- One pinion for two places in a toy gearbox, fixed on 2 mm hexagon steel shafts. 100,000 a year.
- Place A, 8,000 rpm: drives a 20-tooth crown gear at 2:1. From the crown's axis, its teeth lie 4.8 to 5.7 mm out, its hub ends at 2.3 mm, and a stop for the pinion's far end is at 8.3 mm. Crown tooth tips are 2.25 mm from the pinion's axis, roots 3.5 mm.
- Place B, 4,000 rpm: drives a 40-tooth wheel at 4:1, module 0.5, 20 degrees, profile shift -0.3, axes 12.55 mm apart. From the bearing's face the shaft's hexagon, and the pinion on it, begin at 0.4 mm, and the wheel lies at 2.6 to 4.1 mm; another wheel of the same size and axis begins at 7.2 mm.
- Torque below 1 N mm. Children push it on by hand.

The two ratios both give 10 teeth, so one part can serve both places. With so few teeth I shift the profile by +0.3, which lessens the undercut and cancels the wheel's -0.3. The standard 12.5 mm centres then hold, with 0.05 mm to spare.

A length of 5 mm suits both. At A it runs from the stop down past the crown's teeth and ends 1 mm short of the hub. At B it covers the wheel and stays 1.8 mm short of the next one.

The load is tiny, so wear and quiet running decide, and I mould it in acetal. The hexagon's flats carry the torque, so a press on the shaft need only stop the pinion sliding. A plain bore of 1.95 mm, a 0.05 mm press, would grip too hard for a child's hands: acetal of 2,700 MPa, stretched by 2.5%, presses with some 33 MPa on 35 mm² of flats, and at a friction of 0.2 that takes about 230 N to push on, where a child manages perhaps 50 N. So the bore is 2.05 mm across flats, and only three ribs reach in to 1.95 mm: one on every second flat, 0.2 mm wide at its tip, along the middle 0.8 mm, with a lead-in on both sides. Two core pins that meet at the ribs form the bore, so nothing is undercut. At the ribs, moulded bores come out 0.02 to 0.09 mm tight, and the flats still clear the shaft by 0.01 mm or more. At the tightest the ribs' tips crush to 0.3 mm wide, 0.72 mm² in all, and as acetal gives way at some 150 MPa, the push is then about 22 N. Both ends have a lead-in, and the child cannot fit it the wrong way round. At the bore's corners 0.79 mm is left under the tooth roots.

The model, in CadQuery:

```python
"""Hex pinion."""

import math
import cadquery as cq

ON_STEEL, FREE = 0.05, 0.05  # across flats: the ribs press on the shaft by the first, the bore clears it by the second
HEX_AF = 2
PRESSURE_ANGLE, BACKLASH, DEDENDUM, ROOT_ROUND = 20, 0.1, 1.35, 0.3  # the last three in modules
PINION = (0.5, 10, 0.3, 1)
PINION_L = 5
RIB_W, RIB_L = 0.2, 0.7  # tip of a rib in the bore; its foot is 0.3 by 0.8


def pitch_r(gear):
    return gear[0] * gear[1] / 2


def polar(r, angle):
    return r * math.cos(math.radians(angle)), r * math.sin(math.radians(angle))


def hex_bore(across_flats, length):
    """A hexagon hole with a lead-in at both mouths."""
    hole = cq.Workplane("XY").polygon(6, across_flats / math.cos(math.radians(30))).extrude(length)
    lead_in = (
        cq.Workplane("XZ")
        .polyline([(0, 0), (across_flats * 0.62, 0), (across_flats * 0.45, across_flats * 0.17), (0, across_flats * 0.17)])
        .close()
        .revolve(360, (0, 0, 0), (0, 1, 0))
    )
    return hole.union(lead_in).union(lead_in.mirror("XY", (0, 0, length / 2)))


def tip_r(gear):
    return pitch_r(gear) + gear[0] * (gear[3] + gear[2])


def root_r(gear):
    return pitch_r(gear) - gear[0] * (DEDENDUM - gear[2])


def teeth(gear, backlash=BACKLASH):
    """The outline of an involute gear with rounded roots, with a tooth on +X."""
    module, count, shift, _ = gear
    angle = math.radians(PRESSURE_ANGLE)
    base, tip, root = pitch_r(gear) * math.cos(angle), tip_r(gear), root_r(gear)
    foot = root + ROOT_ROUND * module
    middle = 0.6 * base + 0.4 * tip

    def half(r):
        roll = math.acos(min(base / r, 1))
        return math.degrees((math.pi / 2 + 2 * shift * math.tan(angle) - backlash) / count + math.tan(angle) - angle - math.tan(roll) + roll)

    line = cq.Workplane("XY").moveTo(*polar(foot, -half(foot)))
    for k in range(count):
        a = k * 360 / count
        line = (
            line.lineTo(*polar(base, a - half(base)))
            .threePointArc(polar(middle, a - half(middle)), polar(tip, a - half(tip)))
            .lineTo(*polar(tip, a + half(tip)))
            .threePointArc(polar(middle, a + half(middle)), polar(base, a + half(base)))
            .lineTo(*polar(foot, a + half(foot)))
            .threePointArc(polar(root, a + 180 / count), polar(foot, a + 360 / count - half(foot)))
        )
    return line.close()


pinion = teeth(PINION).extrude(PINION_L).cut(hex_bore(HEX_AF + FREE, PINION_L))

# Only three short ribs grip the shaft, so that a child can push the pinion on; their bevels are the lead-in
tip, root = (HEX_AF - ON_STEEL) / 2, HEX_AF / 2 + 0.1
rib = (
    cq.Workplane("XZ", origin=(0, root, PINION_L / 2))
    .rect(RIB_W + 2 * (root - tip), RIB_L + 2 * (root - tip))
    .extrude(root - tip, taper=45)
)
for angle in (0, 120, 240):
    pinion = pinion.union(rib.rotate((0, 0, 0), (0, 0, 1), angle))

result = pinion
```
